Drive end of a robot cleaner's brush roller. It takes torque from a square driver and passes it to the roller's tube. 60,000 a year.

- Datum: the tube's end face; outward is toward the gearbox.
- Tube: Ø21 outside, Ø14 bore with slight draft, ABS.
- Driver: 8.6 mm square with 1.5 mm corner radii at its root, 6.1 mm outside the datum, and 0.6° of draft, entering from the gearbox to 3.7 mm inside the datum; its last 1.4 mm tapers 10°.
- Gearbox face: 4.5 mm outside the datum.
- Torque 0.05 N·m running, 0.2 N·m in a jam, at 1,100 rpm.
- To clean the roller, users lower its far end first, so this end must let go at nearly 10° of tilt.
- Hair winds toward the ends and must not reach the bearing behind.

A snug square would drive well but lock as soon as the roller tilts. The socket is therefore 9.1 mm, half a millimetre over the driver, and its mouth flares by 10° over the outer 1.8 mm. It is 7.4 mm deep: the driver reaches 6.7 mm in and keeps 0.7 mm from the floor. Between the flare and the driver's own taper, 3.5 mm of that length drives.

With that play, and 0.1 mm more from its draft, the driver turns some 6.5° and bears on its corner radii, about 2.5 mm off axis. A 0.2 N·m jam then puts some 20 N on each of four lines, which ABS carries easily. The spigot that fills the tube's bore leaves about 1 mm of wall at the socket's corners, and the tube backs it up.

A 27 mm flange stands 3 mm proud of the tube all round and holds hair back. A 15 mm collar on it brings the mouth to 1.5 mm from the gearbox. The spigot's inner end is hollowed to even out the wall. It is moulded in ABS like the tube, so the two bond well.

CAD program (OpenSCAD, mm):

```openscad
// Roller drive cap.

$fn = 96;

DRAFT = 0.6;
CORE_D = 21;
DOG = 8.6;
DOG_PLAY = 0.5;

SPIGOT_DRAFT = 0.55;
SOCKET_R = 1.2;
SOCKET_Z = 1.2;  // level at which the socket has its nominal size
eps = 0.01;

// z = 0 on the core's end, the spigot toward -z.
module roller_cap() {
    rotate_extrude()
        polygon([
            [0, -8],
            [14 / 2 - 8 * tan(SPIGOT_DRAFT), -8],
            [14 / 2, 0],
            [CORE_D / 2 + 3, 0],  // keeps hair from the bearing
            [CORE_D / 2 + 3, 2],
            [15 / 2, 2],
            [15 / 2 - tan(DRAFT), 3],
            [0, 3]
        ]);
}

// Square socket between two levels, widening upward by the draft angle.
module socket(z0, z1, draft) {
    c = (DOG + DOG_PLAY) / 2 - SOCKET_R;
    hull()
        for (x = [-c, c], y = [-c, c])
            translate([x, y, z0])
                cylinder(
                    h = z1 - z0,
                    r1 = SOCKET_R + (z0 - SOCKET_Z) * tan(draft),
                    r2 = SOCKET_R + (z1 - SOCKET_Z) * tan(draft)
                );
}

difference() {
    roller_cap();
    socket(-4.4, SOCKET_Z + eps, DRAFT);
    socket(SOCKET_Z, 3 + eps, 10);  // flared, so that the roller tilts out at its other end
    translate([0, 0, -8 - eps])
        cylinder(
            h = 2 + eps,
            r1 = 10.4 / 2 + eps * tan(DRAFT),
            r2 = 10.4 / 2 - 2 * tan(DRAFT)
        );
}
```
